Mechanics in oily gloves pull up to 100 N on this handle cover of a brake tool, centred about 169 mm from the tool's screw axis. It goes on a zinc-plated steel bar, 21 × 5 mm, whose round end reaches 221.5 mm from that axis and which has 6 mm through holes at 130, 160 and 190 mm; it must start beyond 91 mm, where the side plates end, and finish by 250 mm. To stay within the width of the closed tool it may rise 18 mm from the bar's mid-plane on one side and 22 mm on the other; grease and brake fluid will reach it, and 8,000 are needed a year.

Gloves and oil call for a soft surface that can't slide off, so the grip is a thermoplastic elastomer moulded straight onto the bar. The melt fills the three holes and keys it against pull and twist.

It runs from 112.5 to 225 mm, which puts its middle at 169 mm. The sleeve is 26 mm wide and 10 mm thick, 2.5 mm over the bar's edges and faces, with a round end. Two lengthwise ribs raise one face by 6 mm, so the hand closes on 16 mm. That face then stands 11 mm from the mid-plane, within the 18 allowed.

In the mould the bar rests on three 3 mm pins, which keep the melt from pushing it off centre. They leave small holes in the plain face. The ribs are solid, 8.5 mm from bar to crest, and so set the cooling time. Resistance to brake fluid is still to be tested.

The model, in CadQuery:

```python
"""Grip."""

import cadquery as cq
from math import cos, pi, radians, sin, sqrt

BAR_W = 21
BAR_T = 5
BAR_START, BAR_CORNER_R = 39, 2.5
SLOT_W, SLOT_END, SLOT_R = 5, 58, 0.5  # holds plunger and spring
RIVET_X = (64, 82)
RIVET_D = 4
RIVET_PLAY = 0.2
GRIP_START, GRIP_END, GRIP_W, GRIP_T = 112.5, 225, 26, 10
LIP_R = 1.5
TAIL_X = GRIP_END - GRIP_W / 2  # centre of the grip's round end
BAR_TAIL_X = TAIL_X - 1  # centre of the bar's round end
RIB_SPREAD, RIB_H = 0.6, 6  # two ribs along the +z face, at that share of its half width
RIB_START, RIB_RISE, RIB_FALL = 115, 16, 9  # the -z face is plain
KEY_X, KEY_D = (130, 160, 190), 6  # the grip is moulded onto the bar and through these holes
REST_X, REST_D = (145, 175, 210), 3  # left in the -z face by the pins that the bar rests on in the mould


def make_bar():
    slot = (
        cq.Workplane("XY")
        .center(SLOT_END / 2, 0)
        .rect(SLOT_END, SLOT_W)
        .extrude(BAR_T / 2, both=True)
        .edges("|Z")
        .fillet(SLOT_R)
    )
    keys = (
        cq.Workplane("XY")
        .pushPoints([(x, 0) for x in KEY_X])
        .circle(KEY_D / 2)
        .extrude(BAR_T / 2, both=True)
    )
    rivets = (
        cq.Workplane("XY")
        .pushPoints([(x, 0) for x in RIVET_X])
        .circle((RIVET_D + RIVET_PLAY) / 2)
        .extrude(BAR_T / 2, both=True)
    )
    return (
        cq.Workplane("XY")
        .moveTo(BAR_START, -BAR_W / 2)
        .lineTo(BAR_TAIL_X, -BAR_W / 2)
        .threePointArc((BAR_TAIL_X + BAR_W / 2, 0), (BAR_TAIL_X, BAR_W / 2))
        .lineTo(BAR_START, BAR_W / 2)
        .close()
        .extrude(BAR_T / 2, both=True)
        .edges("|Z and <X")
        .fillet(BAR_CORNER_R)
        .cut(keys)
        .cut(slot)
        .cut(rivets)
    )


def grip_section(x, rib=0.0, w=GRIP_W / 2, face=GRIP_T / 2):
    """The grip across x: a flat sleeve with round edges, its +z face raised by two ribs."""
    y = RIB_SPREAD * w
    section = cq.Workplane("YZ", origin=(x, 0, 0))
    for side, floor, crest in ((1, face, face + rib), (-1, -face, -face)):
        edge = [(w, 0), (0.99 * w, 0.8 * crest), (0.92 * w, crest), (y, crest)]
        dip = [(y, crest), (0.35 * y, crest), (0.3 * y, floor), (0, floor)]
        for curve in (edge, dip):
            section = section.bezier([(side * u, v) for u, v in curve])
        for curve in (dip, edge):
            section = section.bezier([(-side * u, v) for u, v in reversed(curve)])
    # clean joins the smooth curves into one edge per face of the grip
    return cq.Face.makeFromWires(section.wire().val()).clean()


def tail_section(angle):
    """A section of the round end, that many degrees round it; the ribs run out here."""
    r, half_t = GRIP_W / 2, GRIP_T / 2
    x = r * sin(radians(angle))
    rib = RIB_H * (1 + cos(pi * min(x / RIB_FALL, 1))) / 2
    face = half_t * sqrt(1 - max(1 - (r - x) / half_t, 0) ** 2)
    return grip_section(TAIL_X + x, rib, r * cos(radians(angle)), face)


def loft(sections):
    return cq.Workplane(obj=cq.Solid.makeLoft([section.outerWire() for section in sections]))


def extrude(section, length):
    return cq.Workplane(obj=cq.Solid.extrudeLinear(section, cq.Vector(length, 0, 0)))


def grip_body():
    rib_top = RIB_START + RIB_RISE
    return (
        extrude(grip_section(GRIP_START), RIB_START - GRIP_START)
        .faces("<X")
        .edges()
        .fillet(LIP_R)
        .union(
            loft([grip_section(RIB_START + RIB_RISE * k / 6, RIB_H * (1 - cos(pi * k / 6)) / 2) for k in range(7)])
        )
        .union(extrude(grip_section(rib_top, RIB_H), TAIL_X - rib_top))
        .union(loft([tail_section(angle) for angle in range(0, 81, 8)]))
    )


def rest_pins():
    return (
        cq.Workplane("XY", origin=(0, 0, -BAR_T / 2))
        .pushPoints([(x, 0) for x in REST_X])
        .circle(REST_D / 2)
        .extrude(-GRIP_T / 2)
    )


result = grip_body().cut(make_bar()).cut(rest_pins())
```
